Under a robot's turret hangs a ring, 97 mm in radius, from z = 66 to 128 above the foot's underside. Below it are a gearbox flange, 95 in radius, and screw heads down to z = 34. A flat cable sleeve, on edge from z = 19 to 92, rolls on and off this surface as the turret turns ±170° at 171°/s. It must never touch the flange or the heads.

Design the smooth wall that it rolls on. Angles are from the turret's front. The sleeve is clamped to the wall at 205° and touches it from there through 0° to about 70°. The ring has M4 threads at z = 104, at 25°, 105°, 125° and 295°, and two for the sleeve's clamp at 205°, z = 99 and 111. The sleeve slides on a floor liner with a bore of 101 radius and its top at z = 19; the floor is at z = 14. Expect 50 N of pull. Quantity: 200 a year.

Between the ring and the liner's bore there are 4 mm, so the wall must be thin sheet. I use 2.5 mm 5052-H32, laser cut as a strip and rolled. Its outside is then at 99.5, 1.5 mm clear of the liner. Rolling stretches the outer face by only 2.5 / (2 × 98.25) = 1.3%.

The lower edge is at z = 16.5, which is 2.5 mm below the sleeve and as much above the floor. The sleeve can't catch on it or slip under. The top at z = 120 gives 54 mm of overlap with the ring.

The strip stays open by 2°, about 3.4 mm, so that it springs onto the ring. The seam is at 115°, where the sleeve never lies, and has a screw 10° to either side. All holes are above the sleeve's top edge. They are 5 mm for M4, because rolling shifts them a little.

The model, in OpenSCAD:

```openscad
// Cable skirt. Rolled from a strip, it springs onto the turret's ring by its open seam, and keeps the band from the reducer's flange and screw heads.
// Its deburred lower edge runs inside the liner's bore, below the band.

$fn = 96;

RING_R = 97;  // outside of the turret's ring
SKIRT = 2.5;  // sheet
SKIRT_Z = [16.5, 120];  // from and to
SKIRT_SEAM = [115, 2];  // angle and width of the seam, in degrees
SKIRT_HOLE = 5;  // for M4, with room for what rolling shifts
SKIRT_CLAMP_ANGLE = 205;
SKIRT_SCREWS = [
    for (angle = [SKIRT_SEAM[0] - 10, SKIRT_SEAM[0] + 10, SKIRT_CLAMP_ANGLE + 90, SKIRT_CLAMP_ANGLE + 180])
        [angle, 104]
];  // angle, z
SKIRT_CLAMP_SCREWS = [for (z = [99, 111]) [SKIRT_CLAMP_ANGLE, z]];

SKIRT_START = SKIRT_SEAM[0] + SKIRT_SEAM[1] / 2;
SKIRT_ARC = 360 - SKIRT_SEAM[1];

module sheet() {
    rotate([0, 0, SKIRT_START])
        rotate_extrude(angle = SKIRT_ARC, $fn = 360)
            translate([RING_R, SKIRT_Z[0]])
                square([SKIRT, SKIRT_Z[1] - SKIRT_Z[0]]);
}

// A hole through the sheet, pointing away from the axis.
module radial_hole(angle, z) {
    rotate([0, 0, angle])
        translate([RING_R - 1, 0, z])
            rotate([0, 90, 0])
                cylinder(d = SKIRT_HOLE, h = SKIRT + 2);
}

difference() {
    sheet();
    for (screw = concat(SKIRT_SCREWS, SKIRT_CLAMP_SCREWS))
        radial_hole(screw[0], screw[1]);
}
```
